- Pumps dirty water up a hose: 3.9 litres a second at about 5 m of head, at 3,500 rpm and 1.1 N m.
- Datum: this part's back, z = 0, facing up; z runs down toward the inlet.
- Turns clockwise, seen from the inlet.
- A fixed plate lies at z = -1 and the casing's floor at z = 25. The eye in that floor is 44 mm across. The casing comes within 40 mm of the axis.
- Shaft: 10 mm with a 3 mm key, 10 mm long, centred at z = 15. Its shoulder is at z = 8 and its end at 21.5, where an M4 screw with a 12 mm washer pulls this part home.
- A turning seal ring, 25 mm across, sits on the shaft from z = 2 to 8 and needs backing at z = 8. Its face must stay flushed and free of air.
- Debris up to 5 mm passes through.
- 12 a year.

At 3,500 rpm a 66 mm diameter gives a tip speed of 12.1 m/s, and u²/g is 14.9 m. About a third of that covers the 5 m of head.

Debris calls for an open wheel: a 4 mm disc with five backward-curved vanes, 3 mm thick. Neighbouring vanes stand about 11 mm apart at the eye. They end at z = 24, 1 mm above the casing's floor.

The seal ring sits in a well in the back, 33 mm wide and 8 mm deep. It is open upward, so air escapes. Five 2.5 mm holes in its floor draw water over the seal's face toward the eye. A 40 mm boss closes the well from below, and the vanes blend into it.

Below the well, a 20 mm hub gives 14 mm of keyed bore. The part is turned from 6061 aluminium, its vanes are milled and its keyway broached. Anodising protects it.

The model, in build123d:

```python
"""Impeller. Open, with backward-curved vanes; z runs down from the disc's back. The face seal runs in the well in that back, which is open upward and so holds no air;
the holes in its floor draw water over the faces to the eye."""

import math
from build123d import *

SHAFT_D = 12
KEY_W = 4
KEYWAY_TO = 7.8
IMPELLER_D = 66
DISC_T = 4
IMPELLER_H = 24
IMPELLER_HUB_D = 20
IMPELLER_HUB_L = 14
SEAL_WELL_D, SEAL_WELL, BOSS_D, BOSS_L, BOSS_BLEND, FLUSH_D, FLUSH_R = 33, 8, 40, 10.5, 3, 2.5, 14.5
HUB_END = SEAL_WELL + IMPELLER_HUB_L
VANES, VANE_T, VANE_PATH = 5, 3, [(18, 0), (24.5, 33), (31, 59)]  # radius and angle
PUMP_SHAFT_D = 10
PUMP_KEY_W = 3
PUMP_KEYWAY_TO = 6.4
UP, DOWN = (Align.CENTER, Align.CENTER, Align.MIN), (Align.CENTER, Align.CENTER, Align.MAX)


def polar(radius, angle, centre=(0, 0)):
    return (centre[0] + radius * math.cos(math.radians(angle)), centre[1] + radius * math.sin(math.radians(angle)))


def circle_of(radius, count=4, start=45):
    return [polar(radius, start + 360 * k / count) for k in range(count)]


def under(x, y, z=0):
    return Pos(x, y, z) * Rot(180, 0, 0)


def hole(d, depth):
    Cylinder(d / 2, depth, align=DOWN, mode=Mode.SUBTRACT)


def keyed_bore(d=SHAFT_D, width=KEY_W, to=KEYWAY_TO):
    with BuildSketch() as bore:
        Circle(d / 2)
        Rectangle(to, width, align=(Align.MIN, Align.CENTER))
    return bore.sketch


FLUSH_HOLES = circle_of(FLUSH_R, VANES, 180 / VANES)

with BuildSketch() as vanes:
    with BuildLine(mode=Mode.PRIVATE) as camber:
        ThreePointArc(*(polar(*at) for at in VANE_PATH))
    with PolarLocations(0, VANES):
        SlotArc(camber.edge(), VANE_T)
with BuildPart() as impeller:
    Cylinder(IMPELLER_D / 2, DISC_T, align=UP)
    Cylinder(IMPELLER_HUB_D / 2, HUB_END, align=UP)
    extrude(vanes.sketch, IMPELLER_H)
    with BuildSketch() as boss:
        add(vanes.sketch)
        Circle(BOSS_D / 2)
        fillet([v for v in boss.vertices() if abs(Vector(v).length - BOSS_D / 2) < 0.01 and abs(v.Y) > 0.01], BOSS_BLEND)
    extrude(amount=BOSS_L)
    with Locations(under(0, 0)):
        hole(SEAL_WELL_D, SEAL_WELL)
    with Locations(*[(*at, BOSS_L) for at in FLUSH_HOLES]):
        hole(FLUSH_D, BOSS_L)
    extrude(keyed_bore(PUMP_SHAFT_D, PUMP_KEY_W, PUMP_KEYWAY_TO), HUB_END, mode=Mode.SUBTRACT)

result = impeller.part
```
